- Shell between a robot's last joint and its force sensor. Heights count from the joint-side end.
- Joint: a Ø69.9 spigot enters 10.5 mm, with eight radial M3 threads at height 6, at ±30°, ±67.5°, ±112.5° and ±157.5°. A rubber band covers them up to 11.5, on Ø75.8.
- Sensor: Ø69 rim, seated at 33, six M3 threads facing the joint on Ø62 at 30° + 60°k, clocked by a Ø3 pin at 180° on Ø62. A Ø50 circuit board hangs behind it.
- Tool flange: Ø75, its face at 41; a foam ring squeezed to 1 mm lies between.
- Gripper socket: M8, axis at 24.9 and 0°, fitted from inside with its wires on; its collar needs a flat seat.
- Cover: ends in a hoop of Ø73.9 bore, 5 wide, 1.5 thick, centred at 15.2, which must turn freely but not creep.
- 28 N m at most; splashes. 3,000 a year.

Everything here but the socket is concentric, so the shell is turned from aluminium 6061-T6 and then drilled and milled.

The joint end is a Ø70 bore with eight countersunk radial holes. The far end is bored Ø69.03 down to a lip 3 mm thick, on which the sensor's rim sits. Six clearance holes in the lip let screws come from behind, and its Ø55 opening lets the board pass. A hole 0.02 mm under 3 holds the clocking pin. The shell ends at 40, which leaves the foam its 1 mm.

For the gripper socket I mill a flat inside and a spot face outside, with 2.8 mm of wall between and a Ø8.1 hole.

A groove 6 mm wide, with a Ø73.4 floor, guides the hoop with 0.25 mm of play a side and keeps the cloth off the socket. The wall under it is 2.5 mm, and 1.9 mm at the ends of the inside flat; 28 N m stresses the full ring by 28,000 / 9,550 = 3 MPa.

CAD program (FreeCAD, mm):

```python
"""Tool housing. Its joint-side end lies at z = 46, so a height in the brief is z - 46; z = 0 is where the last joint's axes cross."""

import math
import FreeCAD as App
import Part
from FreeCAD import Vector

SINK = 0.15  # countersunk heads lie so far under the surface
SMALL_OUT = 46


class Small:
    """The three wrists."""
    neck, spigot = 37.9, 35
    ring_m, ring_angles = 3, (30, 67.5, 112.5, 157.5)


SLIP = 0.015
LEAD_IN = 0.4
RING_BACK = 6
BAND_W = 13
CLEAR = {2.5: 2.9, 3: 3.4, 4: 4.5, 8: 9}
FOAM_FITTED = 1
CLOCK_PIN = (3, 8)
PRESS_PIN = 0.02

X, Y, Z = Vector(1, 0, 0), Vector(0, 1, 0), Vector(0, 0, 1)


def polar(r, angle):
    return r * math.cos(math.radians(angle)), r * math.sin(math.radians(angle))


def circle_of(r, count, start=0):
    return [polar(r, start + 360 * k / count) for k in range(count)]


def ring_places(s, r, z):
    """Where the radial screws of a socket on the z axis stand, each with its z outward."""
    outward = App.Placement(Vector(r, 0, z), App.Rotation(Y, 90))
    return [App.Placement(Vector(), App.Rotation(Z, side * angle)) * outward for angle in s.ring_angles for side in (1, -1)]


def broken(points):
    """A closed outline in which a corner (r, z, size) is chamfered."""
    out = []
    for before, point, after in zip([points[-1], *points], points, [*points[1:], points[0]]):
        ends = (before, after) if len(point) > 2 else ()
        out += [tuple(p + (q - p) * point[2] / math.dist(point[:2], end[:2]) for p, q in zip(point[:2], end)) for end in ends] or [point]
    return out


def half_section(points):
    """The face that is revolved about z."""
    corners = [Vector(r, 0, z) for r, z in broken(points)]
    return Part.Face(Part.makePolygon(corners + corners[:1]))


def sunk_hole(m, depth):
    """A countersunk hole below z = 0, for ISO 10642."""
    top = 1.12 * m + SINK
    return half_section([(0, 0.3), (top + 0.3, 0.3), (CLEAR[m] / 2, CLEAR[m] / 2 - top), (CLEAR[m] / 2, -depth), (0, -depth)])


def holes(section, places):
    tool = section.revolve(Vector(), Z, 360)
    return [tool.transformed(place.toMatrix()) for place in places]


def socket_holes(s, mouth):
    return holes(sunk_hole(s.ring_m, s.neck - s.spigot + 0.5), ring_places(s, s.neck, mouth + RING_BACK))


TOOL_R, TOOL_GAP = 37.5, 87  # the gap lets the force sensor carry the flange alone
SENSOR_Z = (79, 86)
SENSOR_R = 34.5
LIP_R = 27.5
LIP_T = 3
SENSOR_SCREWS = circle_of(31, 6, 30)
RIM_PIN = (-31, 0, SENSOR_Z[0] - LIP_T)
OUTLET_X, OUTLET_FACE = TOOL_R - 0.5, 12  # spot face of the tool socket, M8 x 0.5
OUTLET = App.Placement(Vector(OUTLET_X, 0, 70.9), App.Rotation(Y, 90))
OUTLET_WALL, OUTLET_HOLE, OUTLET_FLAT = 2.8, 8.1, 12  # the socket goes in from within, with its plug on; its collar seats on a flat
BORE_R = Small.spigot - 0.8
# the bore under the lip is cut afterwards, together with the flat
TOOL_HOUSING = [(Small.spigot, SMALL_OUT, LEAD_IN), (Small.neck, SMALL_OUT), (Small.neck, SMALL_OUT + BAND_W - 1.4), (TOOL_R, SMALL_OUT + BAND_W - 1), (TOOL_R, TOOL_GAP - FOAM_FITTED, 0.3),
                (SENSOR_R + SLIP, TOOL_GAP - FOAM_FITTED, LEAD_IN), (SENSOR_R + SLIP, SENSOR_Z[0]), (LIP_R, SENSOR_Z[0]),
                (LIP_R, SMALL_OUT + 12), (Small.spigot, SMALL_OUT + 12)]
CUFF_GROOVE = (36.7, 58.2, 64.2)  # floor and flanks; the hoop in the jacket's last cuff runs in it


def bore():
    """The bore up to the lip, widened by the round-ended flat for the outlet's collar."""
    r = OUTLET_FLAT / 2
    flat_x = OUTLET_X - OUTLET_WALL
    cx, cy = flat_x - r, OUTLET_FLAT / 2  # centre of the flat's round end
    d = math.hypot(cx, cy)
    angle = math.atan2(cy, cx) + math.acos((BORE_R**2 + d**2 - r**2) / (2 * BORE_R * d))
    x, y = BORE_R * math.cos(angle), BORE_R * math.sin(angle)  # where the round end meets the bore
    half = math.atan2(y - cy, x - cx) / 2
    mx, my = cx + r * math.cos(half), cy + r * math.sin(half)
    z = SMALL_OUT
    edges = [
        Part.Arc(Vector(x, y, z), Vector(-BORE_R, 0, z), Vector(x, -y, z)).toShape(),
        Part.Arc(Vector(x, -y, z), Vector(mx, -my, z), Vector(flat_x, -cy, z)).toShape(),
        Part.LineSegment(Vector(flat_x, -cy, z), Vector(flat_x, cy, z)).toShape(),
        Part.Arc(Vector(flat_x, cy, z), Vector(mx, my, z), Vector(x, y, z)).toShape(),
    ]
    return Part.Face(Part.Wire(edges)).extrude(Vector(0, 0, SENSOR_Z[0] - LIP_T - SMALL_OUT))


floor, low, high = CUFF_GROOVE
housing = half_section(TOOL_HOUSING).revolve(Vector(), Z, 360)
housing = housing.cut(bore())
housing = housing.cut(half_section([(floor, low), (floor + 1, low), (floor + 1, high), (floor, high)]).revolve(Vector(), Z, 360))
for hole in socket_holes(Small, SMALL_OUT):
    housing = housing.cut(hole)
for hole in holes(half_section([(0, 3), (OUTLET_FACE / 2, 3), (OUTLET_FACE / 2, 0), (OUTLET_HOLE / 2, 0), (OUTLET_HOLE / 2, -5), (0, -5)]), [OUTLET]):
    housing = housing.cut(hole)
housing = housing.cut(Part.makeCylinder((CLOCK_PIN[0] - PRESS_PIN) / 2, 2 * LIP_T, Vector(*RIM_PIN) - Vector(0, 0, LIP_T)))
for x, y in SENSOR_SCREWS:
    housing = housing.cut(Part.makeCylinder(CLEAR[3] / 2, LIP_T, Vector(x, y, SENSOR_Z[0] - LIP_T)))

result = housing.removeSplitter()
Part.show(result)
```
